Along each long side of a flat vacuum chamber, 2 mm high and closed by a 532 mm screwed-on panel, a seal must keep out air at up to 95% vacuum. Measured from the chamber's centreline, the side wall stands at 47 mm, and five soft cross strips, already stuck down, end at 42.3 mm; the seal has to close against those ends too. Service is indoors at +5 to +50 °C, and 600 are needed a year.

A plain strip is enough, 532 × 5 × 3 mm, in closed-cell EPDM with an adhesive back. Closed cells matter because the air would otherwise pass through the strip itself.

In the 2 mm gap the 3 mm thickness is squeezed by a third, which takes up unevenness in the panel. Laid against the wall at 47 mm, the 5 mm width reaches in to 42 mm. It therefore presses 0.3 mm into the end of each cross strip and closes the corner without a moulded joint.

The strip is as long as the panel, so it is supported over its whole length. The adhesive holds it in place while the panel goes on. A steel-rule die cuts it from sheet, with no moulding tool to pay for.

The part in FreeCAD (millimetres):

```python
"""Side gasket, drawn about its own middle, which lies 44.5 mm from the chamber's centreline."""

import FreeCAD as App
import Part
from FreeCAD import Vector

LENGTH = 550
PORT_COVER_T, BLIND_COVER_T = 12.5, 4.5
PROFILE_X0, PROFILE_X1 = PORT_COVER_T, LENGTH - BLIND_COVER_T
PROFILE_L = PROFILE_X1 - PROFILE_X0
PANEL_PLAY = 0.5
PANEL_L = PROFILE_L - 2 * PANEL_PLAY
GASKET_W, GASKET_T = 5, 3  # cellular rubber, squeezed by a third

gasket = Part.makeBox(PANEL_L, GASKET_W, GASKET_T, Vector(-PANEL_L / 2, -GASKET_W / 2, 0))

result = gasket
Part.show(result)
```
